Between a guide block and the ball nut's housing there is a 17 mm gap to fill. Datum: centre of the block's top face, x along the travel.

Below: the block is 34 mm wide, with four M4 holes on 26 x 26, threaded 5 mm deep. The base under it is 40 mm wide.

Above: the housing covers x -20 to +20 and has four M4 holes on 26 along by 49 across, threaded 13 mm. They can be reached only from below, beside the base. The housing must be able to turn about the centre on a 4 mm dowel before it is tightened.

The nut's flange begins at x +20, and its flat underside lies exactly 17 mm up. It must not touch. Two inductive sensors look along x at 6 mm above the block and need a metal face at each end. Stay between x -20 and +35, and within 40 mm either side.

Load: 25 kg, plus 1,330 N along x, 37 mm up, in a jam. Yearly need: 500, for indoor machines.

Two screw patterns have to pass each other in 17 mm. The block's M4 x 16 screws go in from the top, with heads sunk 5.2 mm so the housing sits flat; they enter the block 4.2 mm of its 5. The housing's M4 x 25 screws come from below. Their 8 mm counterbores start 20.5 mm from the centre, just clear of the 40 mm base.

The body is 48 x 60 mm, milled from 6061-T6 plate in two set-ups and anodised black. Lips 2 mm deep straddle the block in a 34.1 mm channel and keep the riser square to it.

It runs from x -20 to +28, and its end faces are the sensors' targets. Where it passes under the nut's flange, a step 1 mm deep and 40 mm wide gives clearance. One dowel is pressed into the centre. A second would stop the housing from turning to suit the nut.

The model, in build123d:

```python
"""Riser. z = 0 lies on the HGH15CA block, whose sides the channel straddles."""

from math import radians, tan
from build123d import *

AXIS_Z = 85
EDGE = 0.5  # edge break and lead-in
DRILL_POINT = 140
M4 = 4
CLEAR = {2.5: 2.7, 3: 3.2, 4: 4.5, 5: 5.5, 6: 6.6}
COUNTERBORE = {4: (8, 5.2), 5: (10, 6), 6: (11, 5)}  # diameter, depth
BASE_H = 20
BLOCK_TOP = 28
BLOCK_PATTERN = 26
HOUSING_H = 40
HOUSING_L = 40
SEAT_PATTERN = (26, 49)  # its M4 screws rise past the base's sides
RISER_L, RISER_W, RISER_LIP, RISER_R, CHANNEL_W = 48, 60, 2, 1, 34.1
STEP_X, STEP_W, STEP_DEPTH, STEP_R = HOUSING_L / 2 - 1, 40, 1, 8.5  # clears the nut's flange
RISER_Z = BASE_H + BLOCK_TOP
RISER_T = AXIS_Z - HOUSING_H / 2 - RISER_Z
RISER_SHIFT = (RISER_L - HOUSING_L) / 2
DOWEL_L = 10
DOWEL_TIGHT = 3.98
DOWEL_DRILL = 3.8
DOWEL_HOLE = 8


def grid(dx, dy):
    return [(-dx / 2, -dy / 2), (dx / 2, -dy / 2), (dx / 2, dy / 2), (-dx / 2, dy / 2)]


BLOCK_HOLES = grid(BLOCK_PATTERN, BLOCK_PATTERN)
SEAT_HOLES = grid(*SEAT_PATTERN)


def outlines(part):
    """The outer edges of the lowest and the highest face."""
    faces = part.faces().sort_by(Axis.Z)
    return faces[0].outer_wire().edges() + faces[-1].outer_wire().edges()


def point_length(d):
    return d / 2 / tan(radians(DRILL_POINT / 2))


def blind_hole(d, depth, drill_d, drill_depth):
    """A tapped or reamed hole below z = 0, over its deeper drilled hole."""
    with BuildPart() as hole:
        with BuildSketch(Plane.XZ):
            Polygon((0, 0), (0, -drill_depth - point_length(drill_d)), (drill_d / 2, -drill_depth), (drill_d / 2, -depth), (d / 2, -depth), (d / 2, 0), align=None)
        revolve(axis=Axis.Z)
    return hole.part


def counterbored(size):
    """The sizes of a cap screw's sunk hole."""
    return dict(radius=CLEAR[size] / 2, counter_bore_radius=COUNTERBORE[size][0] / 2, counter_bore_depth=COUNTERBORE[size][1])


dowel_hole = blind_hole(DOWEL_TIGHT, DOWEL_L / 2, DOWEL_DRILL, DOWEL_HOLE)
with BuildPart() as riser:
    with BuildSketch(Plane.XY.offset(-RISER_LIP)):
        with Locations((RISER_SHIFT, 0)):
            RectangleRounded(RISER_L, RISER_W, RISER_R)
    extrude(amount=RISER_T + RISER_LIP)
    chamfer(outlines(riser), EDGE)
    with BuildSketch(Plane.YZ):
        flank = [(CHANNEL_W / 2 + EDGE, -RISER_LIP), (CHANNEL_W / 2, EDGE - RISER_LIP), (CHANNEL_W / 2, 0)]
        Polygon(*flank, *[(-y, z) for y, z in flank[::-1]], align=None)
    extrude(amount=RISER_L, both=True, mode=Mode.SUBTRACT)
    with BuildSketch(Plane.XY.offset(RISER_T)):
        with Locations((STEP_X, 0)):
            RectangleRounded(RISER_L, STEP_W, STEP_R, align=(Align.MIN, Align.CENTER))
    extrude(amount=-STEP_DEPTH, mode=Mode.SUBTRACT)
    with Locations(Plane.XY.offset(RISER_T)):
        add(dowel_hole, mode=Mode.SUBTRACT)
        with Locations(*BLOCK_HOLES):
            CounterBoreHole(**counterbored(M4))
    with Locations(Location((0, 0, -RISER_LIP), (180, 0, 0))):
        with Locations(*SEAT_HOLES):
            CounterBoreHole(**counterbored(M4))

result = riser.part
```
